Bundles of cables and hoses cross the steel frame of a tube cutting machine. They need places where they can be tied down.

Requirements:
- One piece for five places: on top of two beams 160 mm wide, on two cross members 100 mm wide, and upright on the side of a third member.
- On the beams, 188 mm are free lengthwise between a stop block and a column's pad.
- At the busiest place four bundles cross side by side, 30 to 32 mm apart. On two others a bundle runs lengthwise and is tied near both ends.
- Ordinary cable ties are threaded by hand, after the frame has been painted.
- Metal dust and oil are present. The bundles lie still here.
- 1,000 pieces a year.

A tie can't be passed round a 160 mm beam, so the bundles get a perforated strip that stands clear of it. The piece is a Z of 4 mm S235 sheet, laser-cut and bent twice, which needs no tool of its own. It is welded to the frame by its one foot and painted with it.

- The strip is 40 mm wide and its top stands 35 mm up. That leaves 31 mm beneath for fingers and the tie's tail. With a foot on one side only, the other long side stays open to the hand.
- Nine 8 mm holes lie 17 mm apart. A tie goes down one and up the next, so four bundles get a pair each. The end holes hold a bundle that runs lengthwise.
- At 176 mm long it leaves 12 mm of the free length on the beams.
- Strip and foot together are 60 mm wide, so they also fit the 100 mm members.

The part in OpenSCAD (millimetres):

```openscad
// Tie bridge.

$fn = 96;

length = 176;
height = 35;
width = 40;
thick = 4;
BRIDGE_FOOT = 20;

inside = thick;            // inside radius of the bends
outside = inside + thick;
eps = 0.01;

function row(count, pitch, middle = 0) =
    [for (k = [0 : count - 1]) middle + pitch * (k - (count - 1) / 2)];

function arc(centre, r, start, end, steps = $fn / 4) =
    [for (k = [0 : steps])
        let (a = start + (end - start) * k / steps)
        centre + r * [cos(a), sin(a)]];

// A cylinder from z0 to z1 at each place.
module disc(diameter, z0, z1, at = [[0, 0]]) {
    for (p = at)
        translate([p[0], p[1], z0])
            cylinder(d = diameter, h = z1 - z0);
}

// The section of the bent sheet, in (y, z).
module folded() {
    top_bend = [width / 2 - outside, height - outside];
    foot_bend = [width / 2 + inside, outside];

    polygon(concat(
        [[width / 2 + BRIDGE_FOOT, thick]],
        arc(foot_bend, inside, 270, 180),
        arc(top_bend, outside, 0, 90),
        [[-width / 2, height], [-width / 2, height - thick]],
        arc(top_bend, inside, 90, 0),
        arc(foot_bend, outside, 180, 270),
        [[width / 2 + BRIDGE_FOOT, 0]]
    ));
}

module bridge() {
    difference() {
        rotate([90, 0, 90])
            linear_extrude(height = length, center = true)
                folded();
        disc(8, 0, height + eps, [for (x = row(9, 17)) [x, 0]]);
    }
}

bridge();
```
